- Lies between a micro servo's circuit board and the plastic part above it. It keeps the board pressed on its ledges and covers the copper in the middle of its back.
- Board: 9 mm wide.
- Two legs press down at x ±3.9, each 1.0 x 1.8 mm. Their tips stop 1.35 above the board's back.
- Measured from the line through the legs, soldered wire joints lie at +2.4 and -5.55 along the board and must stay free.
- The heights of four parts add up here, so the gap varies.
- Must stay put while the board is turned over and folded in.
- 100,000 a year.

The gap under the legs varies with the heights of four parts, so the pad has to be a spring rather than a spacer. Foam 2 mm thick is squeezed to 1.35, about a third, which keeps pressure on the board when the gap comes out somewhat larger or smaller. It also insulates.

The pad is as wide as the board, 9 mm, so both legs land on it, with 0.1 to spare at their outer sides. Along the board it is 3.4 long and set 0.4 away from the nearer solder joints. It covers the 1.8 mm legs and ends 1.1 short of those joints' centres. Corners of 0.6 are less likely to lift.

It is die-cut from self-adhesive sheet and stuck to the board before folding, so nobody has to hold it in place.

The part in build123d (millimetres):

```python
"""Insulating pad. Self-adhesive foam on the board's back, at its free thickness; the two legs above squeeze it.

The origin is the middle of the sticky face, at -0.4 along the board from the line through the legs.
"""

from build123d import *

BOARD_W = 9
PAD_L = 3.4
PAD_T = 2
PAD_CORNER = 0.6

with BuildPart() as pad:
    with BuildSketch():
        RectangleRounded(BOARD_W, PAD_L, PAD_CORNER)
    extrude(amount=PAD_T)

result = pad.part
```
